A 7-inch touchscreen is put into a console from the front, and two of these parts, left and right, hold it from behind.

Measured from the screen's centre and the front face of the console sheet:

- The sheet is 2 mm thick, with a cut-out 192 mm wide. The screen's bezel lies on its front.
- The screen's body is 190 mm wide and ends 30 mm behind the front face.
- In the body's back are four M4 threads, 9 mm deep, at ±86 across and ±25 up.
- A wiring hub begins 109 mm to the left of the centre.
- The screen weighs 0.56 kg. It must stay put over floor joints and under a pull of 50 N.

The part is hidden inside the console. 80 a year; both sides should take the same one.

The clamp has to reach from the screen's back to the back of the sheet, so it is a small angle: a foot on the screen and a leg that stands on the sheet beside the cut-out.

It is cut from 2 mm galvanised DX51D and folded once. Being out of sight, it needs no paint.

The leg is 31 mm high outside and 29 mm inside, and the sheet lies 28 mm in front of the screen's back. So the leg meets the sheet first, with the foot still 1 mm off the screen, and the screws draw the screen back. A leg of 30 mm has no sure grip: it meets the sheet just as the foot meets the screen, the screws pull the foot tight on the screen, not the bezel on the sheet, and a leg folded a few tenths short leaves the screen loose. The leg stands 100 to 102 mm from the centre, 4 mm outside the cut-out's edge and 7 mm short of the hub. Drawn up, the clamp tips by 1 in 23, which moves the leg's end out by about 1.3 mm, still over 5 mm short of the hub.

The width of 70 mm takes both screws of one side, through 4.5 mm holes 50 mm apart. With half of the 50 N pull, 15 mm from screws to leg, the foot sees about 8 MPa. Drawing up the 31 mm leg loads it far more, as the foot then bears on the screen only at its inner edge, 8 mm from the screws. They must not pull it flat, which would bend it for good. At 0.3 N m each screw pulls with some 375 N; of the 750 N the leg takes 8/23, or 260 N, which holds the screen well against the pull, and the foot sees about 96 MPa across its holes. DX51D yields from about 140 MPa. Turned half round, the same clamp fits the other side.

The model, in CadQuery:

```python
"""Screen clamp."""

import cadquery as cq

CLEAR = {3: 3.4, 4: 4.5, 5: 5.5, 6: 6.6, 8: 9, 10: 11}


def pairs(x, *ys):
    """Points left and right of the middle."""
    return [(side * x, y) for y in ys for side in (-1, 1)]


SKIN = 2
SCREEN_DEEP = 30
DRAW = 1  # the leg meets the sheet with the foot still this far off the screen
SCREEN_SCREWS = pairs(86, -25, 25)

x, back = SCREEN_SCREWS[1][0], -SCREEN_DEEP - DRAW - SKIN

part = (
    cq.Workplane("XZ")
    .polyline([
        (x - 8, back),
        (x + 16, back),
        (x + 16, -SKIN),
        (x + 16 - SKIN, -SKIN),
        (x + 16 - SKIN, back + SKIN),
        (x - 8, back + SKIN),
    ])
    .close()
    .extrude(35, both=True)
)
# outside and inside of the bend
part = part.edges(cq.selectors.NearestToPointSelector((x + 16, 0, back))).fillet(2 * SKIN)
part = part.edges(cq.selectors.NearestToPointSelector((x + 16 - SKIN, 0, back + SKIN))).fillet(SKIN)

screws = (
    cq.Workplane("XY", origin=(0, 0, back))
    .pushPoints(SCREEN_SCREWS[1::2])
    .circle(CLEAR[4] / 2)
    .extrude(-SCREEN_DEEP - back)
)

result = part.cut(screws)
```
